- Upper inner quarter of a toy robot's left leg pod. It joins the whole pod to the torso.
- Datum: the pod's seam plane (x = 0, outward positive), y to the rear, z from the floor.
- Torso wall: 3 mm thick, x = -12.1 to -15.1, leaning back 5 degrees. Its hole is centred at y = 0, z = 28: 14.2 mm round with flats 9.1 mm apart. Flat lands of 25 × 18 mm surround it, drafted 0.6 degrees toward the torso's middle from the split. The wall splits through the hole.
- A torso screw crosses at x = -22, 8 mm below the hole's centre, between bosses 2.4 mm apart.
- Two motor wires pass to the torso, with a plug of 4.2 × 3 mm.
- Outer base: 2.2 mm dowels at (y, z) = (-35.9, 21.5) and (23, 19.3); screws at (-37, 12.5) and (28.5, 15.5).
- Outer cover: screw at (-12.5, 38), and a lip along the seam from y = -27 to 19, which stands 0.6 mm into this part.
- Inner base: closes the pod below this part, along the line `POD_BORDER`. Its wall is 1.6 mm thick, and its screw wells and dowel bosses end on the lugs at x = -1.4.
- Toe roller: 10 mm across and 2.5 mm wide, centred on the seam at (-37.2, 5).
- Drive: its gear case reaches x = -8.2, and the bosses of its gear pins reach x = -9.1 between y = -20 and 0.
- Load: a 67 N sideways pull at the toe, y = -37.
- Quantity: 100,000 a year.

The toe's pull decides the hip. It twists the pod by 67 × 37 = 2.5 N m about the upright. I let the part embrace the torso's wall: a 23 × 16 mm pad outside, a 22 × 15 mm flange 3 mm thick inside, and a keyed neck between them. When the toe is pulled outward, the pad's rear end bears on the wall with about 77 N, and the flange's front end with about 144 N. The torso's halves close round the neck.

A forked tab reaches the torso screw, which clamps it and takes up the play. A bore of 9 × 5.2 mm through the neck lets the wires pass with their plug on.

The shell is ABS, injection moulded, 1.6 mm thick. Two lugs, 1.4 mm thick, reach down at the seam to the dowels and screws. The front one is long, so a 1.5 mm gusset braces it against a floor across the cover's tip. A skirt reaches behind the base's rim. Three ribs mark the knee.

The model, in build123d:

```python
"""Left cover inner."""

import math
from functools import cache
from itertools import accumulate
from build123d import *

OUTER, INNER = 1, -1  # halves that part at x = 0, drawn for the robot's left side
POD_WALL = 1.6
DRAFT, RIB_DRAFT = 1.0, 0.6
SHUT_LEAN = 3  # of the sides of a notch or window, where the mould's core shuts on its cavity
PILOT_D = 1.6
CLEAR_D = 2.3
BOSS_D, WELL_D, WELL_BORE, WELL_FLOOR = 4.2, 6.8, 4.4, 1.5
PILOT_DEPTH = 7.5
HIP_Z, LEAN = 28, 5
HIP_D, HIP_FLATS, HIP_BORE = 14, 9, (9, 5.2, 2.5)
HIP_SEAT_X = (14.9, 17.9)
HIP_PAD, HIP_FLANGE, HIP_FLANGE_T = (23, 16, 4), (22, 15, 3.5), 3  # long, high, corner
HIP_SCREW, HIP_TAB_T, HIP_TAB_R = (8, 20), 2.4, 2.5  # the lower torso screws clamp a forked tab of each hip
POD_X = 30
POD_OUTLINE = [(-38, 3.8, 0), (-42.3, 8.5, 0), (-43.7, 15, 0), (-41.5, 23.4, 0.5), (-38, 29.3, 0.9), (-32.9, 34.8, 0.9),
               (-23, 42.5, 0.3), (-9.8, 46, 0), (5.2, 42.7, 0), (17.7, 34.8, 0), (27.4, 26.8, 0.3), (32.6, 20.3, 0.3),
               (35.4, 13, 0), (34.6, 7.2, 0), (29.5, 4, 0), (23, 3.5, 0), (12, 3.5, 0), (-6, 3.5, 0), (-22, 3.5, 0), (-31, 3.5, 0)]
POD_SEAM_ROW = (0, -43.3, 35.5, 3.5, 47.3)
POD_ROWS = {OUTER: [(5, -43.1, 35.35, 3.65, 45.9), (9.6, -41.4, 34.7, 3.9, 42), (12.8, -39.1, 33.4, 4, 34.9), (14.7, -34.6, 28.7, 4.4, 28.7),
                    (15.3, -24.1, 15.1, 5.9, 22.7), (16.1, -14, 0, 12.5, 18.5)],
            INNER: [(5, -43.1, 35.35, 3.65, 46.6), (8.1, -42.2, 34.8, 4.2, 45.6), (10.1, -41.4, 34, 5, 43.6), (10.8, -39.5, 32, 7, 40.4), (11.2, -35, 28, 11, 35.5)]}
BASE_INSET, COVER_INSET, COVER_GAP = -0.2, 0.25, 0.1
POD_BORDER = [(-48, 31.3), (-37, 31.3), (-31.5, 30.7), (-26.5, 28.6), (-22, 25.4), (-17, 21.3), (-11, 18.4), (-2, 16.7),
              (7, 17.7), (14, 20.1), (21, 23.3), (28, 24.6), (42, 24.8)]  # where the cover meets the base
KNEE_RIBS, KNEE_RIB_L, KNEE_RIB_R = [(-21.6, 42.2), (-27, 38.6), (-32, 34.3)], 4.2, 1.6
BASE_SCREWS, COVER_SCREW = [(-37, 12.5), (28.5, 15.5)], (-12.5, 38)
POD_LIP_LAND, POD_LIP_H, COVER_LIP_Y = 0.85, 0.6, (-27, 19)
SKIRT_H, SKIRT_T, SKIRT_GAPS = 1.3, 1.2, {OUTER: (-25, -11), INNER: (-20, 10)}  # the covers reach in behind the base's rim, but for the room of the drive
LUG_T, LUG_R, COVER_FLOORS = 1.4, 2.7, (-28.4, 20.2)  # beyond these y a floor across each tip of a cover carries a lug
LUGS = [[(-28.8, 30), (-32.3, 25.5), (-32.6, 19), (-34.4, 12.5), (-39.6, 12.5), (-39.2, 21), (-35.2, 29), (-34, 30.6)],
        [(20.5, 23.5), (20.4, 19), (21.8, 16.6), (27.2, 13.3), (31, 16), (29.4, 21), (26.4, 24.5)]]
GUSSET_ROOT, GUSSET_TOE, GUSSET_T, GUSSET_LAND, GUSSET_RISE = (-32, 30.4), (-35, 24.6), 1.5, 0.4, 35  # on the front lug: its ends, thickness, height at its toe, slope
POD_DOWELS = [(-35.9, 21.5), (23, 19.3)]
POD_DOWEL_HOLE = 2.35
ROLLER_D = 10
TOE_AT = (-37.2, 5)
HIP = Pos(-POD_X, 0, HIP_Z) * Rot(-LEAN, 0, 0)  # the torso's middle at the height of the hips, seen from the left pod


def slope(degrees):
    return math.tan(math.radians(degrees))


def pin(at, way, d, length, taper=0.0):
    """A round pin, d across where it starts; it widens by taper degrees a side."""
    plane = Plane(origin=at, z_dir=way)
    if not taper:
        return Solid.make_cylinder(d / 2, length, plane)
    return Solid.make_cone(d / 2, d / 2 + length * slope(taper), length, plane)


def widened(corners, by):
    """The corners of a polygon moved out square to its sides."""
    points = [Vector(c) for c in corners]
    turn = math.copysign(1, sum(a.cross(b).Z for a, b in zip(points, points[1:] + points[:1])))
    normals = [(b - a).normalized().cross(Vector(0, 0, turn)) for a, b in zip(points, points[1:] + points[:1])]
    return [p + (m + n) * (by / (1 + m.dot(n))) for p, m, n in zip(points, normals[-1:] + normals, normals)]


def prism(plane, corners, depth, taper=0.0, radius=0.0):
    """A polygon drawn along the plane's normal; it widens by taper degrees a side."""
    wires = []
    for level in (0, depth):
        grow = abs(level) * slope(taper)
        wire = Wire.make_polygon(widened(corners, grow))
        wires.append(plane.offset(level) * (wire.fillet_2d(radius + grow, wire.vertices()) if radius else wire))
    return Solid.make_loft(wires, ruled=True)


def rectangle(u0, u1, v0, v1):
    return [(u0, v0), (u1, v0), (u1, v1), (u0, v1)]


def strip(a, b, width):
    """The corners of a rib from a to b."""
    a, b = Vector(a), Vector(b)
    across = (b - a).normalized().cross(Vector(0, 0, width / 2))
    return [tuple(p)[:2] for p in (a + across, b + across, b - across, a - across)]


def at_x(x):
    """The plane of (y, z) at x."""
    return Plane.YZ.offset(x)


def turned(profile, axis=Axis.Z):
    """A body of revolution from its (radius, height) corners about z, or (x, radius) corners about x."""
    plane = Plane.XZ if axis == Axis.Z else Plane.XY
    return Solid.revolve(Face(plane * Wire.make_polygon(profile)), 360, axis)


def screw_boss(at, way, length=40):
    return pin(at, way, BOSS_D, length, RIB_DRAFT)


def pilot_hole(at, way, depth):
    """The pilot of a thread-forming screw, with its lead-in."""
    lead = 0.3
    return Plane(origin=at, z_dir=way) * turned([(0, 0), (PILOT_D / 2 + lead, 0), (PILOT_D / 2, lead), (PILOT_D / 2 - depth * slope(RIB_DRAFT), depth), (0, depth)])


def screw_well(at, way, length=45):
    return pin(at, way, WELL_D, length, RIB_DRAFT)


def well_bore(at, way, length=45):
    """The room for a screw's shank, its head and the driver."""
    mouth = WELL_BORE / 2 + length * slope(RIB_DRAFT)
    return Plane(origin=at, z_dir=way) * turned([(0, -1), (CLEAR_D / 2, -1), (CLEAR_D / 2, WELL_FLOOR), (WELL_BORE / 2, WELL_FLOOR), (mouth, length), (0, length)])


def bezier(rows, t):
    n = len(rows) - 1
    return [sum(math.comb(n, k) * t ** k * (1 - t) ** (n - k) * v for k, v in enumerate(column)) for column in zip(*rows)]


def hip_key(x0, x1):
    """The hip boss, round with two flats, about the hip's axis."""
    with BuildPart() as key:
        with BuildSketch(at_x(x0)):
            Circle(HIP_D / 2)
            Rectangle(2 * HIP_D, HIP_FLATS, mode=Mode.INTERSECT)
        extrude(amount=x1 - x0)
    return key.part


def pod_section(side, inset, base, t=0, row=POD_SEAM_ROW):
    """The outline of one row, inset under the skin; the black base stands a little prouder round the toe and heel."""
    (_, y0, y1, z0, z1), (depth, front, rear, bottom, top) = POD_SEAM_ROW, row
    corners, points = [(y, z) for y, z, _ in POD_OUTLINE], []
    steps = [0, *accumulate(math.dist(a, b) for a, b in zip(corners, corners[1:] + corners[:1]))]
    for y, z in corners:
        u, v = (2 * y - y0 - y1) / (y1 - y0), (2 * z - z0 - z1) / (z1 - z0)
        rounder = 1 + t ** 2.5 * (side == OUTER) * (1 / math.hypot(u, v) - 1)
        points.append(Vector(side * depth * (1 - inset / POD_ROWS[side][-1][0]), (front + rear + u * rounder * (rear - front)) / 2, (bottom + top + v * rounder * (top - bottom)) / 2))
    outward = [(b - a).normalized().cross(Vector(-1, 0, 0)) for a, b in zip(points[-1:] + points, points[1:] + points[:1])]
    moved = [p + n * ((base * proud - inset) * (1 - t ** 3)) for p, n, (_, _, proud) in zip(points, outward, POD_OUTLINE)]
    return Wire([Edge.make_spline(moved, periodic=True, parameters=steps)])


@cache
def pod_hull(side, inset, base=False):
    """A half pod as a solid body, inset under its skin."""
    sections = [pod_section(side, inset, base), *(pod_section(side, inset, base, k / 9, bezier(POD_ROWS[side], k / 9)) for k in range(10))]
    with BuildPart() as hull:
        add([Solid.make_loft(sections[:2], ruled=True), Solid.make_loft(sections[1:])])
    return hull.part


def pod_lip(side, base):
    """Along the seam: the lip of an outer half, or the rebate for it in an inner half."""
    skin, play = BASE_INSET if base else COVER_INSET, 0.1 * (side == INNER)
    outside, inside = (Face(pod_section(OUTER, skin + inset, base)) for inset in (POD_LIP_LAND - play, POD_WALL - 0.08 + 3 * play))
    with BuildPart() as lip:
        extrude(outside - inside, amount=POD_LIP_H + play, dir=(-1, 0, 0))
        if not base:
            add(prism(at_x(1), rectangle(COVER_LIP_Y[0] - 3 * play, COVER_LIP_Y[1] + 3 * play, 20, 50), -3), mode=Mode.INTERSECT)
    return lip.part


def above_border(side, lift):
    """All that lies higher than the border between base and cover; it rises a little outward, for draft."""
    with BuildPart() as above:
        with BuildSketch(at_x(-side)):
            with BuildLine():
                edge = [(y, z + lift) for y, z in POD_BORDER]
                Spline(edge)
                Polyline(edge[-1], (edge[-1][0], 55), (edge[0][0], 55), edge[0])
            make_face()
        extrude(amount=POD_X, dir=(side, 0, slope(RIB_DRAFT)))
    return above.part


def hip_groove():
    """The x of the flange's face, whose ends touch the drafted inner land, and of the pad's."""
    inner, outer = HIP_SEAT_X
    return inner - HIP_FLANGE[0] / 2 * slope(RIB_DRAFT), outer


def hip_boss():
    """Pad, keyed neck and flange, which embrace the torso's wall all round, and the forked tab that a torso screw clamps."""
    (inner, outer), (x, z) = hip_groove(), HIP_SCREW
    z, half, tip = z - HIP_Z, HIP_TAB_T / 2 - 0.03, x - HIP_TAB_R
    with BuildPart() as boss:
        with BuildSketch(at_x(outer)):
            RectangleRounded(*HIP_PAD)
        extrude(amount=8, taper=-DRAFT)
        add(hip_key(inner, outer))
        with BuildSketch(at_x(inner)):
            RectangleRounded(*HIP_FLANGE)
        extrude(amount=-HIP_FLANGE_T, taper=DRAFT)
        add(prism(at_x(tip), rectangle(-half, half, z - HIP_TAB_R, z + HIP_TAB_R), inner - tip, RIB_DRAFT))
        with BuildSketch(Plane.XZ):
            with Locations((tip, z)):
                SlotCenterToCenter(2 * HIP_TAB_R, CLEAR_D)
        extrude(amount=HIP_TAB_T, both=True, mode=Mode.SUBTRACT)
    return HIP * boss.part


def hip_bore(grow=0.0):
    """The way of the motor's wires and their plug."""
    long, high, corner = HIP_BORE
    return HIP * prism(at_x(POD_X - 8), widened(rectangle(-long / 2, long / 2, -high / 2, high / 2), grow), -12, RIB_DRAFT, corner + grow)


def bead(side, r, length, edge, taper=DRAFT):
    """A round bead that runs out from the seam."""
    with BuildPart() as rib:
        add(pin((0, 0, 0), (side, 0, 0), 2 * r, length, -taper))
        fillet(rib.edges().filter_by(GeomType.CIRCLE).sort_by(Axis.X)[-1 if side == OUTER else 0], edge)
    return rib.part


def skirt(side):
    """The tongue of a cover, which lies behind the rim of the base, and the floors across its tips."""
    inset = BASE_INSET + POD_WALL + COVER_GAP
    with BuildPart() as inside:
        add(pod_hull(side, inset + SKIRT_T))
        add(prism(at_x(0), rectangle(*COVER_FLOORS, 0, 50), side * 20, -SHUT_LEAN), mode=Mode.INTERSECT)
    with BuildPart() as band:
        add(above_border(side, -SKIRT_H))
        add(above_border(side, SKIRT_H), mode=Mode.SUBTRACT)
        add(prism(at_x(0), rectangle(*SKIRT_GAPS[side], 0, 50), side * 20, -RIB_DRAFT), mode=Mode.SUBTRACT)
        add(pod_hull(side, inset, True), mode=Mode.INTERSECT)
        add(inside.part, mode=Mode.SUBTRACT)
    return band.part


def lug_gusset(side):
    """Braces the long front lug against the floor of the cover's tip, and runs out above the dowel's boss."""
    along = (Vector(0, *GUSSET_ROOT) - Vector(0, *GUSSET_TOE)).normalized()
    back = Plane(origin=(side * (LUG_T + GUSSET_LAND), *GUSSET_TOE), z_dir=Vector(side, 0, 0) - along * slope(GUSSET_RISE))
    with BuildPart() as gusset:
        add(prism(at_x(0), strip(GUSSET_ROOT, GUSSET_TOE, GUSSET_T), side * 20, -RIB_DRAFT))
        split(bisect_by=back, keep=Keep.BOTTOM)
    return gusset.part


def pod_cover(side):
    way = (side, 0, 0)
    with BuildPart() as room:
        add(pod_hull(side, COVER_INSET + POD_WALL))
        add((screw_boss if side == OUTER else screw_well)((0, *COVER_SCREW), way, 20), mode=Mode.SUBTRACT)
    with BuildPart() as cover:
        add(pod_hull(side, COVER_INSET))
        if side == INNER:
            add(hip_boss())
        for y, z in KNEE_RIBS:
            add(Pos(0, y, z) * bead(side, KNEE_RIB_R, KNEE_RIB_L, KNEE_RIB_R - 0.4))
        add(room.part, mode=Mode.SUBTRACT)
        add(above_border(side, COVER_GAP), mode=Mode.INTERSECT)
        add(pod_lip(side, False), mode=Mode.ADD if side == OUTER else Mode.SUBTRACT)
        add(skirt(side))
        # The lugs reach down to the base's dowels and screws
        with BuildSketch(at_x(0)):
            for lug in LUGS:
                Polygon(*lug, align=None)
            with Locations(*BASE_SCREWS):
                Circle(LUG_R)
                Circle(CLEAR_D / 2, mode=Mode.SUBTRACT)
            with Locations(*POD_DOWELS):
                Circle(POD_DOWEL_HOLE / 2, mode=Mode.SUBTRACT)
            with Locations(TOE_AT):
                Circle(ROLLER_D / 2 + 0.35, mode=Mode.SUBTRACT)
        extrude(amount=side * LUG_T)
        add(lug_gusset(side))
        if side == OUTER:
            add(pilot_hole((0, *COVER_SCREW), way, PILOT_DEPTH), mode=Mode.SUBTRACT)
        else:
            add(well_bore((0, *COVER_SCREW), way), mode=Mode.SUBTRACT)
            add(hip_bore(), mode=Mode.SUBTRACT)
    return cover.part


@cache
def make_left_cover_inner():
    return pod_cover(INNER)


result = make_left_cover_inner()
```
